- Keeps a strong compression spring and its two end seats in line while a crank compresses it, and holds the spring together when it is taken out.
- Datum: the crank pin's axis, along the spring.
- At the crank end it screws into an eye tapped M12 from 26 mm back to 9 mm, where a bush begins.
- At the other end it slides through a swivel of Ø28 with a plain 12.2 mm hole. The swivel's axis is 161 mm from the datum when charged and 211 mm when released.
- The seats have 12.2 mm bores. The spring's thrust, up to 2,660 N, bypasses the rod in service. Out of the machine the rod holds about 760 N.
- Beyond the swivel, space is free up to 249 mm from the datum, where the box's steel side stands when the spring is charged.
- 10,000 strokes in a dry box; 800 a year.

Both guides ask for a plain 12 mm rod, so a sawn length of bright C45 bar will do, threaded M12 at each end and zinc-plated. Strength doesn't decide anything: 760 N on the thread's 84 mm² is 9 MPa.

The length does. The rod starts 12 mm from the crank pin's axis, 3 mm short of the bush, and has 14 mm of thread in the eye. Locking compound must hold it there, since it has no shoulder to tighten against. Released, the swivel's far side reaches 211 + 14 = 225 mm. Two thin nuts, locked against each other, begin at 229 mm, so they never touch in service but catch the spring when it is taken out. They end at 241 mm and the rod at 243 mm, 6 mm short of the box's side, which makes it 231 mm long.

The outer thread is 17 mm long and so starts at 226 mm. In service the swivel therefore slides only on smooth bar.

It also means that the nuts can't reach the swivel by themselves, and the released spring still pushes on its pins with 760 N. Before it is taken out, a slotted washer 3 mm thick must be slipped between swivel and nuts, and the nuts run in to 228 mm, where they meet it, and tightened just until the pins are free. The swivel stays at 211 mm, and the rod takes over the 760 N. The spring goes back in the same way, and the nuts are then locked at 229 mm again and the washer removed.

The part in build123d (millimetres):

```python
"""Spring rod. M12 at both ends; z = 0 is its end in the eye, 12 mm from the crank pin's axis."""

from math import dist
from build123d import *

SPRING_ROD = (12, 243)
SPRING_ROD_D = 12


def outline(points, plane=Plane.XY):
    """A closed sketch through (u, v) or (u, v, corner radius)."""
    flat = list(dict.fromkeys(p[:2] for p in points))
    if sum(a[0] * b[1] - a[1] * b[0] for a, b in zip(flat, flat[1:] + flat[:1])) < 0:
        flat.reverse()
    with BuildSketch() as sketch:
        Polygon(*flat, align=None)
        for radius in sorted({p[2] for p in points if len(p) > 2}):
            fillet([v for v in sketch.vertices() if any(p[2:] == (radius,) and dist(p[:2], (v.X, v.Y)) < 1e-4 for p in points)], radius)
    return plane * sketch.sketch


def half_section(points):
    """A sketch through (radius, z) or (radius, z, corner radius), to revolve about z."""
    return outline(points, Plane.XZ)


def stepped(steps, start=0, bore=0, lead=0.5, edge=0):
    """The half section of a shaft from (diameter, up to z), with a chamfer at each end; with edge, also on its open shoulders."""
    radii, (first, last), end = [d / 2 for d, z in steps], lead if isinstance(lead, tuple) else (lead, lead), steps[-1][1]
    points = [(bore / 2, start), (radii[0] - first, start), (radii[0], start + first)]
    for k, (d, z) in enumerate(steps[:-1]):
        before, after = radii[k:k + 2]
        if edge and before == max(radii[:k + 1]) < after - 2 * edge:
            points += [(before, z), (after - edge, z), (after, z + edge)]
        elif edge and after == max(radii[k + 1:]) < before - 2 * edge:
            points += [(before, z - edge), (before - edge, z), (after, z)]
        else:
            points += [(before, z), (after, z)]
    return half_section([*points, (radii[-1], end - last), (radii[-1] - last, end), (bore / 2, end)])


d = SPRING_ROD_D
length = SPRING_ROD[1] - SPRING_ROD[0]

with BuildPart() as pin:
    revolve(stepped([(d, length)], lead=d / 10))

result = pin.part
```
